We need a bevel gear for a robot's wrist that turns the sixth axis' drive through 90°, one to one. A second, faster shaft passes through its middle.

All distances run from the gears' apex along the axis.
- Mating gear: module 3.5, 20 teeth, 12 mm face, stub teeth of 0.8 module above the pitch cone.
- Outer bearing 45 × 68 × 12, from 40 to 52 mm, kept on by a circlip. Seal lip for 45 mm at 57 to 64.
- Inner bearing, 35 outside, from 36 to 51.9 mm, fitted from the apex side, with a 35 mm seal 6 wide in front of it.
- Drive tube: involute spline of module 1 with 32 teeth and 20° pressure angle, 20 long, from 54.5 to 74.5 mm. It enters from the rear and floats by 1.5 mm either way.

Torque is 18 N m at peak, reversing, 3,000 rpm, in oil. The gear comes in through a 114 mm opening. 400 a year.

Gear, bearing seats and drive socket are one piece, because there is no length for a joint between them. It is turned from 16MnCr5, then the teeth are milled and the socket broached. Case-hardening serves the teeth and the seal's track alike; the seats and the track are ground afterwards. The teeth aren't lapped, so shims at assembly set their contact.

At the mean radius of 31 mm, 18 N m makes 585 N on the teeth. That is roughly 50 MPa at their roots, so the size comes from the bearings inside, not from strength.

Behind the teeth a 45 mm journal runs to 84 mm. It carries the outer bearing, the circlip's groove and the seal in turn. Only the bearing's seat has the press size, 45.011 mm. The bearing can only come on from the rear, so a journal of that size to its end would have it forced over the seal's track, and it could score it. Behind the circlip's groove the journal is therefore 44.95 mm, which the bearing slides over and the seal still takes. Inside, a 35 mm seat opens toward the apex for the small bearing and its seal. The spline begins where that seat ends and is 32 mm long, more than the tube's 20 mm of teeth and its float need. Its broach reaches 34.3 mm across, just less than the seat, so it can pass right through without marking it.

The model, in build123d:

```python
"""Bevel wheel."""

import math
from collections import namedtuple
from functools import cache
from build123d import *

Spline = namedtuple("Spline", "module teeth")
Bevel = namedtuple("Bevel", "module teeth face")
Bearing = namedtuple("Bearing", "name bore outside width grams")


def tight(bearing, d):
    """The interference of a pressed bearing seat: m5 on a shaft and N7 in a bore; k5 and K6 for thin rings, which pass it on to their balls."""
    return 0.011 if d < 30 or bearing.outside <= 1.6 * bearing.bore else 0.018 if d < 50 else 0.024


def journal(bearing):
    return (bearing.bore + tight(bearing, bearing.bore)) / 2


def nest(bearing):
    return (bearing.outside - tight(bearing, bearing.outside)) / 2


def polar(r, angle, centre=(0, 0)):
    return centre[0] + r * math.cos(math.radians(angle)), centre[1] + r * math.sin(math.radians(angle))


def spot(way, level, centre=(0, 0)):
    """The point at level along an axis; centre holds its other two coordinates, in the order x, y, z."""
    u, v = centre
    return {"x": Vector(level, u, v), "y": Vector(u, level, v), "z": Vector(u, v, level)}[way[-1]]


def outline(points, way="+z", level=0, radius=0):
    """A flat face through points, square to an axis, with its corners rounded."""
    face = Face(Wire.make_polygon([spot(way, level, p) for p in points]))
    return face.fillet_2d(radius, face.vertices()) if radius else face


def chamfered(profile):
    """A closed half section (radius, z); a third number breaks that corner by so much."""
    points = []
    for before, here, after in zip([profile[-1], *profile], profile, [*profile[1:], profile[0]]):
        for other in (before, after) if len(here) > 2 else ():
            share = here[2] / math.dist(here[:2], other[:2])
            points.append((here[0] + (other[0] - here[0]) * share, here[1] + (other[1] - here[1]) * share))
        points += [here] if len(here) == 2 else []
    return points


def half_section(profile):
    return outline(chamfered(profile), "+y")


SPLINE_PLAY = 0.03  # a close side fit


def involute(radius, base):
    angle = math.acos(min(base / radius, 1))
    return math.tan(angle) - angle


def tooth_half(radius, module, teeth, play):
    """Half the angle, in radians, of a 20 degree involute tooth at that radius."""
    pitch = module * teeth / 2
    base = pitch * math.cos(math.radians(20))
    return (math.pi * module / 2 - play) / (2 * pitch) + involute(pitch, base) - involute(radius, base)


def spline_radius(spline, modules=1):
    return spline.module * (spline.teeth / 2 + modules)


def spline_points(spline, hub=False):
    """The outline of a hobbed spline, or of the broached hub that takes it; a tooth lies on +x."""
    radii = [spline_radius(spline, k) for k in ((-0.75, 0, 1.15) if hub else (-1.25, 0, 1))]
    flank = [(r, math.degrees(tooth_half(r, *spline, 0 if hub else SPLINE_PLAY))) for r in radii]
    return [polar(r, 360 * k / spline.teeth + side * half) for k in range(spline.teeth) for side in (-1, 1) for r, half in flank[::-side]]


def broach(spline, start, end):
    extrude(outline(spline_points(spline, hub=True), level=start), end - start, dir=(0, 0, 1), mode=Mode.SUBTRACT)


BEVEL_TIP, BEVEL_ROOT, BEVEL_PLAY = 0.8, 1.05, 0.03


def cone_point(bevel, modules, share=1):
    """(radius, distance from the apex) on a mitre gear's back cone, so many modules over the pitch cone."""
    pitch, over = bevel.module * bevel.teeth / 2, modules * bevel.module * math.sqrt(0.5)
    return (pitch + over) * share, (pitch - over) * share


def toe_share(bevel):
    return 1 - bevel.face / (bevel.module * bevel.teeth * math.sqrt(0.5))


def bevel_flank(bevel):
    """One flank of the tooth gap on +x, at the heel, from root to tip; the apex is the origin."""
    virtual, points = bevel.teeth * math.sqrt(2), []
    for modules in (-BEVEL_ROOT, -0.5, 0, 0.4, BEVEL_TIP + 0.15):
        radius = bevel.module * (virtual / 2 + modules)
        half = math.pi / bevel.teeth - tooth_half(radius, bevel.module, virtual, BEVEL_PLAY * bevel.module) * math.sqrt(2)
        r, z = cone_point(bevel, modules)
        points.append(Vector(r * math.cos(half), r * math.sin(half), z))
    return points


def bevel_blank(bevel):
    """Half section of the toothed rim: toe cone, tip cone and back cone."""
    toe = toe_share(bevel)
    return [cone_point(bevel, -BEVEL_ROOT - 0.3, toe), cone_point(bevel, BEVEL_TIP, toe), cone_point(bevel, BEVEL_TIP), cone_point(bevel, -BEVEL_ROOT - 0.3)]


def cut_bevel_teeth(bevel):
    flank = bevel_flank(bevel)
    gap = [*flank, *(Vector(p.X, -p.Y, p.Z) for p in flank[::-1])]
    cutter = Solid.make_loft([Wire.make_polygon([p * share for p in gap]) for share in (toe_share(bevel) - 0.05, 1.05)], ruled=True)
    add([cutter.rotate(Axis.Z, 360 * k / bevel.teeth) for k in range(bevel.teeth)], mode=Mode.SUBTRACT)


MIDDLE_SPLINE = Spline(1, 32)
BIG_BEVEL = Bevel(3.5, 20, 12)
B3202 = Bearing("double-row angular contact bearing 3202 2RS 15x35x15.9", 15, 35, 15.9, 70)
B6909 = Bearing("ball bearing 6909 2RS C4 45x68x12", 45, 68, 12, 125)
NEAR_BEARING = 40
SMALL_BEARING = 36


def hub_bore(spline):
    return round(spline_radius(spline, -0.75) - 0.15, 1)


def clip_groove(r, z, side):
    """Half section of a DIN 471 groove that begins at z, in rising z."""
    groove, thick = CIRCLIPS[round(2 * r)]
    ends = sorted((z, z + side * (thick + 0.1)))
    return [(r, ends[0]), (groove / 2, ends[0]), (groove / 2, ends[1]), (r, ends[1])]


CIRCLIPS = {15: (14.3, 1), 34: (32.3, 1.5), 35: (33, 1.5), 45: (42.5, 1.75), 60: (57, 2)}  # groove diameter, thickness
BEVEL_WHEEL_END = 84
WHEEL_TRACK = B6909.bore / 2 - 0.025  # the seal runs here; it is under size, so that the bearing slides over it
BIG_TOE = bevel_blank(BIG_BEVEL)[0][1]
BIG_BACK = [*bevel_blank(BIG_BEVEL), (bevel_blank(BIG_BEVEL)[-1][0], NEAR_BEARING - 1)]
BEVEL_WHEEL = [(nest(B3202), BIG_TOE, 0.3), *BIG_BACK, (25.5, NEAR_BEARING - 1), (25.5, NEAR_BEARING), (journal(B6909), NEAR_BEARING), (journal(B6909), NEAR_BEARING + B6909.width), *clip_groove(WHEEL_TRACK, NEAR_BEARING + B6909.width, 1)[1:],
               (WHEEL_TRACK, BEVEL_WHEEL_END, 1), (hub_bore(MIDDLE_SPLINE), BEVEL_WHEEL_END, 0.5), (hub_bore(MIDDLE_SPLINE), SMALL_BEARING + B3202.width), (nest(B3202), SMALL_BEARING + B3202.width)]


def broached_bevel(profile, bevel, spline):
    with BuildPart() as gear:
        revolve(half_section(profile), Axis.Z)
        cut_bevel_teeth(bevel)
        broach(spline, 0, max(p[1] for p in profile))
    return gear.part


@cache
def make_bevel_wheel():
    return broached_bevel(BEVEL_WHEEL, BIG_BEVEL, MIDDLE_SPLINE)


result = make_bevel_wheel()
```
